3,000 a year of the ball on which a lampshade is aimed, please.

Two steel cheeks grip the ball. Each has a conical seat with 45 degree walls, 17 mm across at the mouth and 11 mm at the bottom, and the mouths face each other 14.1 mm apart. The stem leaves between the cheeks, whose edge there is 12 mm from the ball's centre. The more it can lean sideways before it touches them, the better.

Taking the ball's centre as datum, the stem joins a flat steel strip, 2 mm thick, whose shoulder is 28 mm away. The strip's tang is 10 mm wide, narrowing to 9.6, and reaches 9 mm toward the ball. The joint must never work loose. The joint slips at 0.8 N m, and up to 18 N may act at the ball. Rooms are dry, and hands will touch it.

The seats set the ball: 22 mm touches both 45 degree cones on a circle 15.6 mm across, which lies on the wall of each seat, 0.7 mm inside the mouth's edge.

I turn ball and stem in one piece from S355 bar. A free-cutting steel would turn faster, but the stem is brazed to the strip and I want a grade that takes heat well.

The stem is 10 mm thick where it holds the strip. Next to the ball it is only 7 mm, so that it can lean further between the cheeks. It has strength to spare: the 0.8 N m at which the joint slips, and 18 N at 13.5 mm from the centre, together give (800 + 243) / 33.7 = 31 MPa in the neck, and S355 yields at about 350 MPa. A short cone leads from one diameter to the other.

A milled slot, 2.2 mm wide and 9 mm deep, takes the 2 mm tang with a gap for the braze. The part is tumbled, and zinc plated only after brazing.

The part in FreeCAD (millimetres):

```python
"""Ball stud."""

import FreeCAD as App
import Part
from FreeCAD import Vector

PLATE = 2
STUD_D, STUD_FROM, STUD_L = 10, 15, 28  # lengths from the ball's centre
BALL_D, STUD_NECK, STUD_SLOT, SLOT_W = 22, 7, 9, PLATE + 0.2

ball = Part.makeSphere(BALL_D / 2)
profile = Part.makePolygon([
    Vector(0, 0, 0),
    Vector(0, 0, -STUD_L),
    Vector(STUD_D / 2, 0, -STUD_L),
    Vector(STUD_D / 2, 0, -STUD_FROM),
    Vector(STUD_NECK / 2, 0, (STUD_D - STUD_NECK) / 2 - STUD_FROM),
    Vector(STUD_NECK / 2, 0, 0),
    Vector(0, 0, 0),
])
shank = Part.Face(profile).revolve(Vector(0, 0, 0), Vector(0, 0, 1), 360)
slot = Part.makeBox(
    BALL_D, SLOT_W, STUD_SLOT, Vector(-BALL_D / 2, -SLOT_W / 2, -STUD_L)
)
stud = ball.fuse(shank).cut(slot)

result = stud
Part.show(result)
```
